Something has to keep a 17 g motor from sliding backward out of the neck of its gearbox, and still let it be changed by hand. The neck has two parallel flats 17.4 mm apart, each with a ramped hook 6 mm wide and 1 mm high; measured back from the hooks' catch faces, the neck ends at 6 mm and the motor's rear face lies at 19.7 mm, with a round tail 10 mm across standing 2 mm further. On one flat of the motor two solder tags, 11.2 mm apart between their inner faces, stand 1.7 to 3.7 mm ahead of the rear face; a 20 N knock on the 0.48 kg car asks under 1 N of the part, and 10,000 are used a year indoors.

The load is tiny, so what matters is a snap that survives repeated use. Polypropylene bends again and again without cracking, and a U moulded in one piece needs no screw.

The web and legs are 1 mm thick. Each leg ends in an eye with a 6.5 x 7 mm window, whose front edge meets the hook's catch face just as the web touches the motor. The legs open by 1° for the mould and catch about 0.8 mm of the hook. Springing them over it strains them by 3 x 1 x 0.8 / (2 x 19²) = 0.3 %.

Between web and eye the legs narrow to about 9.4 mm, which leaves about 1 mm to each solder tag. The eyes widen to 13.6 mm to keep over 3 mm of material on each side of the window. A 10.4 mm hole in the web clears the motor's tail.

The model, in build123d:

```python
"""Motor strap.

The x axis is the motor's axis and points forward, into the gearbox. The hooks' catch faces lie at x = -30, and the neck's flats face up and down z.
"""

from math import radians, tan
from build123d import *

DRAFT = 1
NECK_R = 11.4
NECK_HALF_W = 8.7
HOOK_X = -31.5
HOOK_L = 3
MOTOR_FACE_X = -24.7
CAN_L = 20
CAP_L = 5
MOTOR_TAIL_D = 10
MOTOR_END_X = MOTOR_FACE_X - CAN_L - CAP_L
STRAP_T, STRAP_LEG_W, STRAP_WEB_W, STRAP_EYE_W, STRAP_CORNER = 1, 9.4, 16, 13.6, 0.5
STRAP_EYE_X, STRAP_TIP_X, STRAP_WINDOW = -40, -27.5, (6.5, 7)


def strap_section(inset=0):
    """The strap's legs and web seen along y, solid, with the draft of the legs."""
    web, half = MOTOR_END_X - STRAP_T + inset, NECK_HALF_W + STRAP_T - 0.1 - inset
    spread = (STRAP_TIP_X - MOTOR_END_X) * tan(radians(DRAFT))
    tip = STRAP_TIP_X + inset
    with BuildSketch(Plane.XZ) as section:
        Polygon((web, -half), (tip, -half - spread), (tip, half + spread), (web, half), align=None)
        fillet(section.vertices().group_by(Axis.X)[0], 4 - inset)
    return section.sketch


web = MOTOR_END_X - STRAP_T
leg, eye, lean = STRAP_LEG_W / 2, STRAP_EYE_W / 2, 0.15
with BuildPart() as strap:
    extrude(strap_section(), amount=STRAP_WEB_W / 2, both=True)
    extrude(strap_section(STRAP_T), amount=STRAP_WEB_W, both=True, mode=Mode.SUBTRACT)
    # Narrow legs that widen into eyes
    with BuildSketch(mode=Mode.PRIVATE) as relief:
        Polygon((web - 1, leg - lean), (STRAP_EYE_X, leg), (STRAP_EYE_X + 1, eye - lean), (STRAP_TIP_X + 1, eye),
                (STRAP_TIP_X + 1, STRAP_WEB_W), (web - 1, STRAP_WEB_W), align=None)
        mirror(about=Plane.XZ)
    with BuildPart(mode=Mode.SUBTRACT):
        extrude(relief.sketch, amount=2 * NECK_R, both=True)
        # The web stays wide round the motor's tail
        with BuildSketch(Plane.YZ.offset(web - 1)):
            Circle(STRAP_WEB_W / 2 - 0.3)
        extrude(amount=CAP_L, taper=-DRAFT, mode=Mode.SUBTRACT)
    with BuildSketch(Plane.YZ.offset(web)):
        Circle(MOTOR_TAIL_D / 2 + 0.2)
    extrude(amount=2 * STRAP_T, mode=Mode.SUBTRACT)
    with BuildSketch():
        with Locations((HOOK_X + HOOK_L / 2, 0)):
            RectangleRounded(*STRAP_WINDOW, STRAP_CORNER, align=(Align.MAX, Align.CENTER))
    extrude(amount=2 * NECK_R, both=True, mode=Mode.SUBTRACT)

result = strap.part
```
